- Covers a service opening in the flat side of a tractor's equipment cabinet.
- Datum: lower front corner of the opening; x to the rear, y up, in mm. The opening's corners are (0, 0), (445, 0), (445, 453), (81, 453), (81, 157) and (0, 157).
- M6 nuts sit in the cabinet wall at (108, -13), (338, -13), (458, 67), (458, 377), (338, 466), (108, 466), (68, 377) and (-13, 67).
- A plate stands out from the wall at x = 473. The frame's top lies at y = -42, and another opening begins at y = 498.
- The door carries nothing, but it is knocked in passing and lifted off by one person.
- Dry hall, some dust. 80 a year, for left and right sides.

The door follows the L of the opening and laps it by 26 mm all round. That puts the nuts in the middle of the lap, 13 mm from the door's edge, and makes the door 497 x 505 mm. Its rear edge still clears the standing plate by 2 mm.

I cut it flat from 1.9 mm DC01. It weighs 3.4 kg, light enough for one hand while the other starts a screw. Bent edges would stiffen it, but they would make a left and a right door. Flat, one piece turns over and serves both sides, and the screws hold its rim to the cabinet.

The holes are 7.5 mm for M6, so eight screws find their nuts in a welded cabinet. Corners have a 4 mm radius, and the laser-cut edges are ground by 0.4 mm on both faces, since hands hold the door there. It is powder coated.

The part in build123d (millimetres):

```python
"""Side door. y runs to the rear and z up; the lower front corner of the opening lies at y = 132, z = 420."""

from build123d import *

THIN = 1.9
EDGE_BREAK = 0.4  # ground on the cut edges that a hand meets, where a piece is too large to tumble
DOOR = [(106, 394), (603, 394), (603, 899), (187, 899), (187, 603), (106, 603)]
DOOR_HOLES = [(240, 407), (470, 407), (590, 487), (590, 797), (470, 886), (240, 886), (200, 797), (119, 487)]


def holes(d, points):
    """Round holes in the open sketch."""
    with Locations(*points):
        Circle(d / 2, mode=Mode.SUBTRACT)


def flats_of(part, thick):
    """The plane faces of a sheet part that are wider than it is thick."""
    return part.faces().filter_by(GeomType.PLANE).filter_by(lambda face: 2 * face.area > thick * face.outer_wire().length)


def rims(part, thick):
    """The cut edges round the flats of an open sheet part: outline and windows, without round holes and bend lines."""
    borders = {face: set(face.edges()) for face in part.faces()}
    normals = lambda edge: [face.normal_at(edge @ 0.5) for face, edges in borders.items() if edge in edges]
    return flats_of(part, thick).edges().filter_by(lambda edge: not edge.is_closed and abs(Vector.dot(*normals(edge))) < 0.5)


def break_edges(edges, size):
    """Chamfers these edges of the open part; size 0 leaves the blank as it is cut."""
    if size:
        chamfer(edges, size)


def rounded(points, r):
    """A polygon with all its corners rounded."""
    with BuildSketch() as shape:
        Polygon(*points, align=None)
        fillet(shape.vertices(), r)
    return shape.sketch


edge_break = EDGE_BREAK

with BuildPart() as part:
    with BuildSketch(Plane.YZ):
        add(rounded(DOOR, 4))
        holes(7.5, DOOR_HOLES)
    extrude(amount=THIN)
    break_edges(rims(part, THIN), edge_break)

result = part.part
```
